Please design the steering knuckle for a 96 t carrier. Origin: where the upright kingpin axis meets the spindle axis. h is up, z outward, y fore and aft.

- Axle yoke: 330 high, 110 radius round the kingpin, top and bottom edges chamfered 10, flanks widening to 237 across at z = -190; the knuckle needs room to turn 37 degrees each way about it.
- Two taper bearings, 200 outside, beyond the yoke; covers at h = ±243, each with 12 M16 on 235.
- Spindle flange 295 at z = 190: spigot 150, 16 M20 on 255. A drive joint's 94 neck passes through.
- Brake caliper at z = 147: six M20 at y = 178, 50 apart.
- Steering arm at y = -165, middle z = 112: foot 270 × 136, eight M20 at h = ±65 and ±110, 44 either side of its middle, two 20 mm dowels at h = ±87.5 on its middle.
- Speed sensor M18 × 1.5 at y = 135, 90 above the spindle axis.

The wheel pushes up with 235 kN at z = 405; braking adds 36 kN m. Salt rain. 120 a year, for left and right corners.

The wheel's 235 kN at 405 mm puts 95 kN m into two jaws that must also clear a turning yoke. A welded part would have its seams at the jaws' roots, where that moment bends most. At 120 a year a pattern pays, so it is sand-cast in 42CrMo4, quenched and tempered.

The jaws are about 72 mm thick at the kingpin, leave 35 mm of metal round each bearing cup and clear the yoke by about 4 mm. Their roots have 25 mm fillets, and the cheeks wrap round the yoke as far as full lock permits. The mould parts at z = 122, with 1 degree of draft both ways.

The shape is symmetrical above and below the spindle axis. With a second sensor hole at h = -90, one pattern and one machining job serve every corner.

Only working faces are cut: spindle face, caliper ear and arm pad on the mill, jaw faces and bearing bores on the lathe. A 120 mm hole lets the drive joint's neck through.

The model, in CadQuery:

```python
"""Knuckle, about the brief's origin: X lies along h, Y and Z along y and z."""

import math
import cadquery as cq


def sin(degrees):
    return math.sin(math.radians(degrees))


def cos(degrees):
    return math.cos(math.radians(degrees))


def tan(degrees):
    return math.tan(math.radians(degrees))


SWITCH_D = 18
YOKE_HALF = 165
KING_BEARING = (120, 200, 62)
KNUCKLE_PART, KNUCKLE_FACE, KNUCKLE_HALF, KNUCKLE_W, KNUCKLE_GAP, KNUCKLE_PAD, DRAFT = 122, 190, 249, 310, 169, 243, 1
KNUCKLE_BACK, KNUCKLE_TOP, JAW_R, JAW_FILLET, BELL_HOLE = KNUCKLE_PART - 2, KNUCKLE_FACE - 4, 135, 25, 120
CHEEK_Z, CHEEK_ANGLE = 40, 50  # the knuckle's cheeks wrap round the yoke as far as full lock lets them
KNUCKLE_EAR, EAR_BACK, CALIPER_FACE, CALIPER_FROM = 198, 100, 147, 158
KING_TAP, ARM_TAP, SPINDLE_TAP, BOSS_FILLET = 30, 32, 38, 3
KING_PCD = 235
KING_BOLTS = 12
ARM_PAD = 165
ARM_FOOT_Z = 112
ARM_FOOT_L = 270
ARM_FOOT_W = 136
DOWEL_D = 20
DOWEL_L = 40
CALIPER_HOLES, SENSOR_HOLES, SENSOR_THREAD = [(x, 178) for x in range(-125, 126, 50)], [(90, 135), (-90, 135)], 25
SPINDLE_PILOT = 150
SPINDLE_D = 295
SPINDLE_PCD = 255
SPINDLE_BOLTS = 16
SPINDLE_FROM = 180
LEAD_IN = 1
CUP_PRESS = 0.08
RACE_PRESS = 0.04
PITCH = {3: 0.5, 5: 0.8, 6: 1, 8: 1.25, 10: 1.5, 12: 1.75, 16: 2, 20: 2.5, 24: 3}
CLEAR = {3: 3.4, 5: 5.5, 6: 6.6, 8: 9, 10: 11, 12: 13.5, 16: 17.5, 20: 22, 24: 26}
TAP_DRILL = {3: 2.5, 5: 4.2, 6: 5, 8: 6.8, 10: 8.5, 12: 10.2, 16: 14, 20: 17.5, 24: 21}


def outline(*corners):
    """A polygon; a third number rounds that corner."""
    sketch = cq.Sketch().polygon([c[:2] for c in (*corners, corners[0])])
    for x, y, rounding in (c for c in corners if len(c) > 2):
        sketch = sketch.reset().vertices(cq.selectors.NearestToPointSelector((x, y, 0))).fillet(rounding)
    return sketch.reset()


def revolved(points):
    """(radius, z) points revolved about Z."""
    return cq.Workplane("XZ").polyline(points).close().revolve(360, (0, 0, 0), (0, 1, 0))


def polar(radius, angle):
    return radius * cos(angle), radius * sin(angle)


def bored(d, depth):
    """A bore under z = 0 with its lead-in."""
    r = d / 2
    return revolved([(0, 0), (r + LEAD_IN, 0), (r, -LEAD_IN), (r, -depth), (0, -depth)])


def circle(d, count, start=0):
    return [polar(d / 2, start + 360 * k / count) for k in range(count)]


def grid(dx, dy):
    return sorted({(sx * dx / 2, sy * dy / 2) for sx in (-1, 1) for sy in (-1, 1)})


def blind_thread(size, depth):
    """A tapped blind hole under z = 0, with the drill's run-out."""
    r, floor = TAP_DRILL[size] / 2, -depth - 2 * PITCH[size]
    return revolved([(0, 0), (size / 2, 0), (size / 2, -depth), (r, -depth), (r, floor), (0, floor - 0.6 * r)])


def placed(tool, workplane, points=((0, 0),)):
    """Copies of a tool at points of a workplane."""
    shape = tool.val()
    return workplane.pushPoints(points).eachpoint(lambda loc: shape.moved(loc), True)


KING_ENDS = [cq.Plane(origin=(side * KNUCKLE_PAD, 0, 0), xDir=(0, 0, -side), normal=(side, 0, 0)) for side in (1, -1)]
KING_SEAT = KING_BEARING[1] - CUP_PRESS
KING_HOLES, SPINDLE_HOLES = circle(KING_PCD, KING_BOLTS, 180 / KING_BOLTS), circle(SPINDLE_PCD, SPINDLE_BOLTS, 180 / SPINDLE_BOLTS)
ARM_HOLES, ARM_DOWELS = grid(130, 88) + grid(220, 88), grid(175, 0)
PILOT_DEEP = KNUCKLE_FACE - SPINDLE_FROM + 2


def knuckle_trough():
    """The room in which the yoke swings, rounded where it meets the jaws."""
    half, low = KNUCKLE_W, -JAW_R - 20
    lip, wide = (KNUCKLE_BACK - CHEEK_Z * cos(CHEEK_ANGLE)) / sin(CHEEK_ANGLE), KNUCKLE_GAP + (KNUCKLE_PART - low) * tan(DRAFT)
    profile = outline(
        (-half, low),
        (half, low),
        (half, CHEEK_Z),
        (lip, CHEEK_Z, 5),
        (0, KNUCKLE_BACK / cos(CHEEK_ANGLE), KNUCKLE_BACK),
        (-lip, CHEEK_Z, 5),
        (-half, CHEEK_Z),
    )
    sides = (
        cq.Workplane("XZ", origin=(0, half, 0))
        .polyline([(-KNUCKLE_GAP, KNUCKLE_PART), (KNUCKLE_GAP, KNUCKLE_PART), (wide, low), (-wide, low)])
        .close()
        .extrude(2 * half)
    )
    return (
        cq.Workplane("YZ", origin=(-wide - 1, 0, 0))
        .placeSketch(profile)
        .extrude(2 * (wide + 1))
        .intersect(sides)
        .edges()
        .filter(lambda e: abs(e.Center().x) > YOKE_HALF and e.Center().z > CHEEK_Z - 1)
        .fillet(JAW_FILLET)
    )


def drafted(sketch, low, high):
    """A boss of the knuckle, drafted both ways from the parting."""
    parting = cq.Workplane("XY", origin=(0, 0, KNUCKLE_PART)).placeSketch(sketch)
    lower = parting.extrude(low - KNUCKLE_PART, taper=DRAFT)
    upper = parting.extrude(high - KNUCKLE_PART, taper=DRAFT)
    return lower.union(upper)


def knuckle_casting():
    """The knuckle before its faces and bores are cut; it parts at KNUCKLE_PART."""
    half, part, low = KNUCKLE_W / 2, KNUCKLE_PART, -JAW_R - 10
    shoulder = CHEEK_Z - JAW_FILLET
    tip, cheek = KNUCKLE_HALF - (part - low) * tan(DRAFT), half - (part - shoulder) * tan(DRAFT)
    # the jaw's round end runs into straight sides
    touch = math.degrees(math.atan2(shoulder, cheek) - math.acos(JAW_R / math.hypot(cheek, shoulder)))
    y, z = polar(JAW_R, touch)
    ends = (
        cq.Workplane("XZ", origin=(0, half, 0))
        .polyline([(-KNUCKLE_HALF, part), (KNUCKLE_HALF, part), (tip, low), (-tip, low)])
        .close()
        .extrude(2 * half)
    )
    casting = (
        cq.Workplane("YZ", origin=(-KNUCKLE_HALF, 0, 0))
        .moveTo(y, z)
        .lineTo(cheek, shoulder)
        .lineTo(half, part)
        .lineTo(-half, part)
        .lineTo(-cheek, shoulder)
        .lineTo(-y, z)
        .threePointArc((0, -JAW_R), (y, z))
        .close()
        .extrude(2 * KNUCKLE_HALF)
        .intersect(ends)
        .cut(knuckle_trough())
    )
    casting = casting.union(
        cq.Workplane("XY", origin=(0, 0, part)).rect(2 * KNUCKLE_HALF, KNUCKLE_W).extrude(KNUCKLE_TOP - part, taper=DRAFT)
    )
    ear = outline((-200, half - 10), (200, half - 10), (150, KNUCKLE_EAR, 25), (-150, KNUCKLE_EAR, 25))
    casting = casting.union(drafted(ear, EAR_BACK, CALIPER_FACE + 3))  # the caliper's ear
    pad = ARM_FOOT_L / 2 + 2
    foot = outline((-pad, 10 - half), (-pad, -ARM_PAD - 4), (pad, -ARM_PAD - 4), (pad, 10 - half))
    casting = casting.union(drafted(foot, CHEEK_Z, KNUCKLE_TOP - 4))  # the steering arm's pad
    roots = (EAR_BACK, CALIPER_FACE + 3, KNUCKLE_TOP - 4)
    casting = (
        casting.edges("|X")
        .filter(lambda e: abs(e.Center().y) < half and round(e.Center().z) in roots)
        .fillet(BOSS_FILLET)
    )
    casting = casting.union(  # the spindle's pad
        cq.Workplane("XY", origin=(0, 0, KNUCKLE_TOP)).circle(SPINDLE_D / 2 + 3).extrude(KNUCKLE_FACE - KNUCKLE_TOP, taper=30)
    )
    return casting.cut(
        revolved([(0, CHEEK_Z), (BELL_HOLE / 2 + 3, CHEEK_Z), (BELL_HOLE / 2, part), (BELL_HOLE / 2 + 3, KNUCKLE_FACE + 10), (0, KNUCKLE_FACE + 10)])
    )


knuckle = knuckle_casting()

for plane in KING_ENDS:
    end = cq.Workplane(plane)
    knuckle = (
        knuckle.cut(end.circle(2 * KNUCKLE_EAR).extrude(10))
        .cut(placed(bored(KING_SEAT, KNUCKLE_PAD - YOKE_HALF), end))
        .cut(placed(blind_thread(16, KING_TAP), end, KING_HOLES))
    )

knuckle = knuckle.cut(
    cq.Workplane("XY", origin=(0, CALIPER_FROM, CALIPER_FACE)).box(2 * KNUCKLE_HALF, 80, 10, centered=(True, False, False))
)

arm_foot = cq.Workplane("XZ", origin=(0, -ARM_PAD, ARM_FOOT_Z))  # the steering arm's joint face
knuckle = (
    knuckle.cut(arm_foot.rect(2 * ARM_FOOT_L, 2 * ARM_FOOT_W).extrude(10))
    .cut(placed(blind_thread(20, ARM_TAP), arm_foot, ARM_HOLES))
    .cut(placed(bored(DOWEL_D - RACE_PRESS, DOWEL_L / 2), arm_foot, ARM_DOWELS))
)

face = cq.Workplane("XY", origin=(0, 0, KNUCKLE_FACE))
knuckle = (
    knuckle.cut(placed(bored(SPINDLE_PILOT, PILOT_DEEP), face))
    .cut(placed(blind_thread(20, SPINDLE_TAP), face, SPINDLE_HOLES))
    .cut(face.pushPoints(CALIPER_HOLES).circle(CLEAR[20] / 2).extrude(EAR_BACK - KNUCKLE_FACE))
    # the sensor takes the upper one
    .cut(face.pushPoints(SENSOR_HOLES).circle(SWITCH_D / 2).extrude(CHEEK_Z - KNUCKLE_FACE))
    .cut(face.pushPoints(SENSOR_HOLES).circle(SWITCH_D / 2 + 0.5).extrude(CHEEK_Z + SENSOR_THREAD - KNUCKLE_FACE))
)

result = knuckle
```
